Two small servo motors in a robot's forearm drive toothed belts. Each needs a mount that lets the belt be tensioned. Positions are from the motor's axis: x along the forearm, within 11° of the belt, and y across.

- The motor hangs through an opening in the forearm's wall, 66 mm high in y. Its flange is 60 mm square and 6 mm thick, with a 50 mm pilot 3 mm high and four 4.5 mm holes on a 70 mm circle. M4 x 10 screws come from the motor's side.
- The wall has M4 threads at (±12, ±38.5).
- The motor must shift 2 mm each way in x. The belt pulls with up to 250 N.
- The mount lies in a pocket that ends 45 mm away in y and, on the side away from the driven pulley, 39 mm away in x, with 11 mm corner radii.
- The pulley begins 12 mm above the wall.
- 100 a year, the same for both motors.

A flat plate does the whole job, so it is laser-cut from 4 mm S235, tapped, tumbled and zinc-plated.

It bridges the opening and measures 66 x 88 mm, which leaves 1 mm to the pocket's walls in y. With 8 mm corner radii it still fits the pocket's rounded corners when shifted by 2 mm. The 50.4 mm hole centres the motor's pilot.

The motor's screws pass 6 mm of flange and end flush in four threads as deep as the plate, so nothing stands out toward the pulley. Four slots, 4.5 mm wide, give ±2 mm along x. With 2 kN in each of their screws, friction of 0.15 holds 1.2 kN against the belt's 250 N. Plate and screw heads together rise 8 mm, below the pulley.

Two M5 threads at the end away from the driven pulley serve a spring balance, which sets the tension before the screws are tightened. Plain 5.5 mm holes there wouldn't hold its hooks: they would begin 33.25 mm from the axis in y and the opening ends at 33 mm, so the wall would close them from behind and leave only the plate's 4 mm of depth. Two M5 x 25 screws, turned in no deeper than the plate while the belt is tensioned, give the hooks their hold. They stand 21 mm out of the plate, so the hooks can pull level with the belt. The plate is symmetrical about x, so one shape serves both sides.

The model, in FreeCAD:

```python
"""Motor plate."""

import math
import FreeCAD as App
import Part
from FreeCAD import Vector


def ring(pcd, count, start=0):
    return [(pcd / 2 * math.cos(a), pcd / 2 * math.sin(a)) for a in (math.radians(start + 360 * k / count) for k in range(count))]


def grid(xs, ys):
    return [(x, y) for x in xs for y in ys]


def oblong(x0, x1, y0, y1, r, thickness):
    box = Part.makeBox(x1 - x0, y1 - y0, thickness, Vector(x0, y0, 0))
    upright = [e for e in box.Edges if e.BoundBox.ZLength > thickness / 2]
    return box.makeFillet(r, upright)


GRIP = 4  # from the joint face to the underside of the head
PILOT, PCD = 50, 70
PLATE_SCREWS, PLATE_M = ring(PCD, 4, 45), 4
TENSION_SCREWS, TENSION_HOLE, TENSION_SLOT = grid((-12, 12), (-38.5, 38.5)), 4.5, 4
PULL_SCREWS, PULL_M = grid([-26], (-36, 36)), 5  # a spring balance hooks on to these; they are in only while the belt is tensioned


def rod(d, z0, z1, points=((0, 0),)):
    return [Part.makeCylinder(d / 2, z1 - z0, Vector(x, y, z0)) for x, y in points]


def slot(x, y, travel, d, thickness):
    """A slot along X; travel is the distance between the centres of its ends."""
    x0, x1, r = x - travel / 2, x + travel / 2, d / 2
    edges = [
        Part.LineSegment(Vector(x0, y - r, 0), Vector(x1, y - r, 0)).toShape(),
        Part.Arc(Vector(x1, y - r, 0), Vector(x1 + r, y, 0), Vector(x1, y + r, 0)).toShape(),
        Part.LineSegment(Vector(x1, y + r, 0), Vector(x0, y + r, 0)).toShape(),
        Part.Arc(Vector(x0, y + r, 0), Vector(x0 - r, y, 0), Vector(x0, y - r, 0)).toShape(),
    ]
    return Part.Face(Part.Wire(edges)).extrude(Vector(0, 0, thickness))


mount = oblong(-33, 33, -44, 44, 8, GRIP)
cutters = rod(PILOT + 0.4, 0, GRIP)
cutters += rod(PLATE_M, 0, GRIP, PLATE_SCREWS)
cutters += [slot(x, y, TENSION_SLOT, TENSION_HOLE, GRIP) for x, y in TENSION_SCREWS]
cutters += rod(PULL_M, 0, GRIP, PULL_SCREWS)

result = mount.cut(cutters)
Part.show(result)
```
